One of these clamps the tool plate of an air cylinder from behind, on the piston rod's M10 x 1.25 thread. The plate's back is the datum. It has a 14.5 mm hole there, 15.1 at the chamfer, and the rod can sit 0.25 mm off its centre.

The thread runs 9 mm behind the plate. During assembly the nut must first go back one turn past its place. A fork holds it while the joint is tightened from the front to about 7.5 kN.

When the cylinder retracts, the nut enters a round recess of 35 mm in the body. Under the hardest stop there is 8.5 mm from the plate to the first obstacle. It works between -20 and 80 °C. Quantity: 4,000 a year.

A standard M10 hexagon would leave little face around the plate's 15.1 mm opening. I use 22 mm across flats instead. The face is 21.5 mm in diameter, giving about 184 mm² and 7,500 / 184 = 41 MPa under clamp. Off centre by 0.25 mm, it still covers the opening all round.

Over its corners the nut measures about 25 mm, well inside the 35 mm recess. It is 5 mm thick, which leaves 4 mm of rod thread behind it: more than the one turn that assembly needs. The flats give the fork a hold.

The nut is turned from a slice of hexagon bar in free-cutting steel 11SMnPb30, then zinc plated. Both faces are chamfered and the thread is countersunk at both ends, so it can go on either way round.

The part in build123d (millimetres):

```python
"""Lock nut."""

import math
from build123d import *

ROD_THREAD = 10
NUT_AF, NUT_T = 22, 5
NUT_FACE_D, NUT_CHAMFER_ANGLE = 21.5, 20
NUT_SINK_D = 10.6


def half_section(*corners):
    """The half section of a round piece, from corners given as (diameter, z)."""
    with BuildSketch(Plane.XZ) as section:
        with BuildLine():
            Polyline(*[(d / 2, z) for d, z in corners], close=True)
        make_face()
    return section.sketch


def chamfer_reach(length, angle):
    """How much the diameter grows over that length of a hexagon's chamfer."""
    return 2 * length / math.tan(math.radians(angle))


face_d = NUT_FACE_D
sink = (NUT_SINK_D - ROD_THREAD) / 2
with BuildPart() as nut:
    with BuildSketch():
        RegularPolygon(NUT_AF / 2, 6, major_radius=False)
    extrude(amount=NUT_T)
    revolve(half_section((NUT_SINK_D, 0), (face_d, 0), (face_d + chamfer_reach(NUT_T / 2, NUT_CHAMFER_ANGLE), NUT_T / 2), (face_d, NUT_T),
                         (NUT_SINK_D, NUT_T), (ROD_THREAD, NUT_T - sink), (ROD_THREAD, sink)), Axis.Z, mode=Mode.INTERSECT)

result = nut.part
```
